- Job: holds two clear panes under an infrared lamp and its receiver, which look at the floor to warn a robot of stairs. No light may pass straight from one to the other.
- Datum: the sensor's middle, on the downward-facing seat in the robot's chassis, 25 mm above the floor.
- Chassis: the pocket round the seat is 29.2 mm long at its roof. A 2.2 mm tapping screw comes down through the middle and reaches 7.3 mm below the seat. Lamp and receiver shine through 4.4 mm holes, 6.5 mm to each side.
- Panes: 7 × 10.4 × 1.2 mm, centred 7.8 mm to each side, outer faces 9 mm below the seat. On each stands a prism 5.8 mm across, centred at 6.5 mm and up to 4.5 mm high. The panes are polycarbonate and are welded into the housing by ultrasound; the ridges that melt are not drawn.
- Load: light knocks from below; dust.
- 180,000 a year, three per robot.

Stray light decides the shape, so the part is a black ABS box with two separate chambers. The wall between them is 1.2 mm thick and swells into a 4.2 mm boss at the middle. One screw into that boss holds the housing against its seat.

The box is 28.6 × 9.4 mm and 9 mm deep, so the panes lie flush with its underside. Each pane drops into a pocket 1.2 mm deep and lands on a ledge 0.5 mm wide and 0.9 mm thick. The opening inside the ledge is 6 × 9.4 mm, just wide enough for the 5.8 mm prism.

Chambers and screw hole open upward and the pane pockets downward, so a plain two-part mould makes it without slides. The edge gate is on the upper rim, away from the panes. The blind screw hole ends 1.1 mm above the underside and keeps dust out.

The part in CadQuery (millimetres):

```python
"""Cliff housing. Two black chambers, so that no light passes straight from the lamp to the eye.

Heights are measured from the floor, so the seat lies at z = 25. Lamp and eye lie along y.
"""

import math
import cadquery as cq

DRAFT = 0.7  # degrees
PILOT_DRAFT = 0.55
SMALL_PILOT = 1.7
SMALL_BOSS = 4.6
LEDGE = 25
STRIP_Z = 16
CLIFF_L = 28.6
CLIFF_W = 9.4
PANE_Y = 7.8
PANE_L = 10.4
PANE_W = 7
PANE_T = 1.2


def both(*points):
    """The points and their mirror images across y = 0."""
    return [(x, side * y) for x, y in points for side in (1, -1)]


floor = STRIP_Z + PANE_T + 0.9

# The seat, looking down into the housing
seat = cq.Plane(origin=(0, 0, LEDGE), xDir=(1, 0, 0), normal=(0, 0, -1))
strip = cq.Workplane("XY", origin=(0, 0, STRIP_Z))

outline = cq.Sketch().rect(CLIFF_W, CLIFF_L).vertices().fillet(0.8)
body = cq.Workplane(seat).placeSketch(outline).extrude(LEDGE - STRIP_Z, taper=DRAFT)

chambers = (
    cq.Workplane(seat)
    .pushPoints(both((0, CLIFF_L / 4 - 0.3)))
    .rect(CLIFF_W - 2.4, CLIFF_L / 2 - 1.8)
    .extrude(LEDGE - floor, taper=DRAFT)
)

# Round boss, SMALL_BOSS - 0.4 across at the seat
boss_h = LEDGE - (STRIP_Z + 1)
boss = (
    cq.Workplane("XY", origin=(0, 0, STRIP_Z + 1))
    .circle((SMALL_BOSS - 0.4) / 2 + boss_h * math.tan(math.radians(DRAFT)))
    .extrude(boss_h, taper=DRAFT)
)

panes = (
    strip.pushPoints(both((0, PANE_Y)))
    .rect(PANE_W + 0.1, PANE_L + 0.1)
    .extrude(PANE_T)
    .edges("|Z")
    .fillet(0.5)
)

windows = (
    strip.pushPoints(both((0, PANE_Y)))
    .rect(PANE_W - 1, PANE_L - 1)
    .extrude(floor - STRIP_Z)
)

# Cored hole for a tapping screw, SMALL_PILOT across where the thread bites, 4 below the seat
pilot = (
    cq.Workplane(seat)
    .circle(SMALL_PILOT / 2 + 4 * math.tan(math.radians(PILOT_DRAFT)))
    .extrude(LEDGE - (STRIP_Z + 1.1), taper=PILOT_DRAFT)
)

housing = body.cut(chambers).union(boss).cut(panes).cut(windows).cut(pilot)

result = housing
```
